- Hidden backing for the joint between two thermoformed ABS panels, each 3 thick, on a robot's body.
- In section, the joint is a corner: the lower panel's inner face is upright, and the upper panel's underside leans inward at 45° from a line on that face, 4 below the lower panel's top edge.
- The panels meet edge to edge with nothing to bond to, and their formed corner is not sharp or exact.
- Straight joints to back: 1080 long on each of two sides, 750 long at one end.
- Load: a hand pushing with 200 N on the upper panel.
- Behind the lower panel's inner face, 22 are free up to the steel frame. A few screw heads stand 3 proud of the frame, level with the joint.
- Yearly need: enough for 400 robots, about 3200 pieces if one length serves everywhere.

The section never changes along the joint, so this is a profile to extrude and saw. ABS lets me bond it to both panels with solvent.

Each panel gets a bonding face 15 wide: one upright, one at 45°. If a single strip took the whole 200 N in shear on one face, that would be 200 / (15 x 350) = 0.04 MPa, so the width is ample and mostly helps in lining up the panels. Behind the faces the section is a solid wedge, 3 thick at both tips, which keeps the angle between the panels. Its upper tip reaches 18 in from the lower panel, which leaves 4 to the frame; beside the screw heads it is at most 14 deep, which leaves 5.

The corner between the two faces is cut away, from 3 below the joint to 7 past it along the slope. Sheet edges are never exact there, and a full corner would hold the faces off.

A length of 350 fits three times into 1080 and twice into 750, so one saw setting covers all eight.

CAD program (CadQuery, mm):

```python
"""Lap strip."""

from math import sqrt
import cadquery as cq

WALL = 3
LAP = 15
LAP_L = 350


def lap_profile():
    """(y, z), from the corner where the panels' inner faces meet: one face lies on the lower panel's inside at y = 0, the other under the upper panel's slope; the corner between them is relieved."""
    low, high, rise, lean = 3, 5, LAP / sqrt(2), WALL / sqrt(2)
    return [(0, -low), (0, -low - LAP), (WALL, -low - LAP), (high + rise + lean, high + rise - lean), (high + rise, high + rise), (high, high)]


profile = lap_profile()
length = LAP_L

strip = cq.Workplane("YZ").polyline(profile).close().extrude(length / 2, both=True)

result = strip
```
